Two antennas at a quadcopter's tail need one carrier that survives rough landings and lets the rod-shaped one be swapped without tools. It belongs between two plates 30 mm apart, on two plain 6 mm standoffs 32 mm apart, and the plates end at most 8 mm behind these; from the point midway between them on the lower plate, a 2.6 mm rod 176 mm long lies crosswise 17.5 mm behind and 8.35 mm up, with a 10 x 6 x 6 mm block and a lead at its middle. An SMA socket, 6.35 mm thread and 8 mm hexagon, faces back and up at 38.7 degrees from a point 22 mm behind and 36.85 mm up, and carries a 150 mm antenna. Build 500 a year.

Clips, a sloping mast and two sleeves in one piece would need a tool with slides, which 500 a year hardly repays. Sintered PA12 needs no tool and no supports, and it is tough and springy.

Two sleeves with 6.3 mm bores slide over the standoffs. Legs reach up to the top plate, so the part is trapped between the plates and needs no screws.

The rod snaps in from behind. At each end two lips, 1.2 mm thick, carry round beads 2 mm apart, so the 2.6 mm rod spreads each lip by 0.3 mm. Over a 5 mm lever that strains the nylon by 1.5 x 1.2 x 0.3 / 5² = 2.2 percent, which it should take for occasional swaps; that is to be tested. Slits beside the lips let them move.

The mast ends in a 13 mm barrel. A 3 mm wall takes the socket's nut, and a hexagonal pocket behind it keeps the socket from turning while the antenna is screwed on.

The part in build123d (millimetres):

```python
"""Antenna holder. +y points back and +z up; the point midway between the standoffs on the lower plate is (0, 104.5, 14.65)."""

import math
from build123d import *

UP = (Align.CENTER, Align.CENTER, Align.MIN)
DOWN = (Align.CENTER, Align.CENTER, Align.MAX)
BUTTON_H = 1.65
PLATE_T = 3
ARM_T = 7
POST_L = 30
Z_BASE = BUTTON_H
Z_ARM = Z_BASE + PLATE_T
Z_DECK = Z_ARM + ARM_T
Z_BAY = Z_DECK + PLATE_T
Z_TOP = Z_BAY + POST_L
TAIL_POST = (16, 104.5)
DIPOLE_AT = (122, 23)
DIPOLE_D = 2.6
DIPOLE_BLOCK = (10, 6, 6)
ANTENNA_RISE = 38.7
SMA_AT = (126.5, 51.5)
SMA_D = 6.35
SMA_AF = 8
SMA_WALL = 3
HOLDER_Z, HOLDER_H, HOLDER_W, HOLDER_BAR, HOLDER_SLEEVE, HOLDER_BORE, MAST_D, MAST_W, MAST_L = 18.5, 9, 62, 8, 9.5, 6.3, 13, 6, 8
HOLDER_LEG = (3, 4)  # legs up to the top plate
LIP_W, LIP_T, LIP_ROOT, LIP_SLIT, BEAD_D, BEAD_AT, THROAT = 6, 1.2, 3.5, 1, 3.7, 1.5, 2  # the dipole's clips: root ahead of its axis, beads behind
HOLDER_WINDOW = [(5, 107.5, 1), (11.5, 109.5, 1), (18, 110.5, 1), (24.5, 117, 1), (5, 117, 1)]


def rounded(corners):
    """A face through corners (x, y, radius)."""
    arcs = []
    for k, (x, y, r) in enumerate(corners):
        p = Vector(x, y)
        a, b = ((Vector(*corners[(k + step) % len(corners)][:2]) - p).normalized() for step in (-1, 1))
        half = math.radians(a.get_angle(b)) / 2
        arcs.append((p + a * (r / math.tan(half)), p + (a + b).normalized() * (r / math.sin(half) - r), p + b * (r / math.tan(half))) if r else (p, p, p))
    edges = [Edge.make_three_point_arc(*arc) for arc in arcs if arc[0] != arc[2]]
    edges += [Edge.make_line(one[2], other[0]) for one, other in zip(arcs, arcs[1:] + arcs[:1])]
    face = Face(Wire.combine(edges)[0])
    return face if face.normal_at().Z > 0 else -face


def flipped(corners):
    return [(-x, y, r) for x, y, r in reversed(corners)]


def pair(x, y):
    return [(-x, y), (x, y)]


SMA_PLANE = Plane((0, *SMA_AT), x_dir=(1, 0, 0), z_dir=(0, math.cos(math.radians(ANTENNA_RISE)), math.sin(math.radians(ANTENNA_RISE))))

(x, y), (bar_y, bar_z) = TAIL_POST, DIPOLE_AT
with BuildPart() as holder:
    with BuildSketch(Plane.XY.offset(HOLDER_Z)):
        half = [(x + 2, y - 2, 1), (HOLDER_W / 2, bar_y - HOLDER_BAR / 2, 0.8), (HOLDER_W / 2, bar_y + HOLDER_BAR / 2 - 1, 0)]
        add(rounded(half + flipped(half)))
        for window in (HOLDER_WINDOW, flipped(HOLDER_WINDOW)):
            add(rounded(window), mode=Mode.SUBTRACT)
    extrude(amount=HOLDER_H)
    with Locations(*[(*p, Z_BAY) for p in pair(x, y)]):
        Cylinder(HOLDER_SLEEVE / 2, HOLDER_Z + HOLDER_H - Z_BAY, align=UP)
    with Locations(*[(*p, HOLDER_Z) for p in pair(x - HOLDER_SLEEVE / 2 + HOLDER_LEG[0] / 4, y)]):
        Box(*HOLDER_LEG, Z_TOP - HOLDER_Z, align=UP)  # trapped between the plates, it can't climb the standoffs
    with BuildSketch(Plane.YZ):  # mast
        head = [SMA_PLANE.from_local_coords((0, MAST_D / 2 - 2, z)) for z in (0, -MAST_L)]
        Polygon((bar_y - 14, HOLDER_Z + 1), (bar_y - 4, HOLDER_Z + 1), (bar_y + 2, HOLDER_Z + HOLDER_H), *[(p.Y, p.Z) for p in head], (bar_y - 14, HOLDER_Z + HOLDER_H), align=None)
    extrude(amount=MAST_W / 2, both=True)
    with Locations(SMA_PLANE):
        Cylinder(MAST_D / 2, MAST_L, align=DOWN)
        Hole(SMA_D / 2 + 0.2, MAST_L)
    with BuildSketch(SMA_PLANE.offset(-SMA_WALL)):
        RegularPolygon(SMA_AF / 2 + 0.2, 6, major_radius=False)  # keeps the socket from turning
    extrude(amount=-MAST_L, mode=Mode.SUBTRACT)
    with Locations(*[-Plane((*p, Z_BAY)) for p in pair(x, y)]):
        CounterSinkHole(HOLDER_BORE / 2, HOLDER_BORE / 2 + 0.5, counter_sink_angle=90)  # slides over the standoffs
    groove = DIPOLE_D + 0.2
    with Locations((0, bar_y + HOLDER_BAR / 2 - groove / 2, bar_z)):
        Box(HOLDER_W, HOLDER_BAR, groove, mode=Mode.SUBTRACT)  # the dipole comes in from behind
    for side in (-1, 1):
        with BuildSketch(Plane.YZ.offset(side * (HOLDER_W / 2 - LIP_W - LIP_SLIT))), Locations((bar_y - LIP_ROOT, bar_z)):  # room for the lips to spring
            Rectangle(HOLDER_BAR, HOLDER_H, align=(Align.MIN, Align.CENTER))
            Rectangle(LIP_ROOT - groove / 2, HOLDER_H - 2 * (LIP_T + LIP_SLIT), align=(Align.MIN, Align.CENTER), mode=Mode.SUBTRACT)
        extrude(amount=side * (LIP_W + LIP_SLIT), mode=Mode.SUBTRACT)
        with BuildSketch(Plane.YZ.offset(side * (HOLDER_W / 2 - LIP_W))):  # two lips, each with a round bead
            with Locations((bar_y - LIP_ROOT, bar_z)), GridLocations(0, HOLDER_H - LIP_T, 1, 2):
                Rectangle(LIP_ROOT + BEAD_AT, LIP_T, align=(Align.MIN, Align.CENTER))
            with Locations((bar_y + BEAD_AT, bar_z)), GridLocations(0, THROAT + BEAD_D, 1, 2):
                Circle(BEAD_D / 2)
        extrude(amount=side * LIP_W)
    with Locations((0, bar_y + 1, bar_z)):
        Box(DIPOLE_BLOCK[0] + 0.6, DIPOLE_BLOCK[1] + 2.6, DIPOLE_BLOCK[2] + 0.6, mode=Mode.SUBTRACT)
    with Locations(Plane((0, bar_y, bar_z), z_dir=(0, 1, 0))):
        Hole(1.6, bar_y - y + 4)  # the dipole's lead

result = holder.part
```
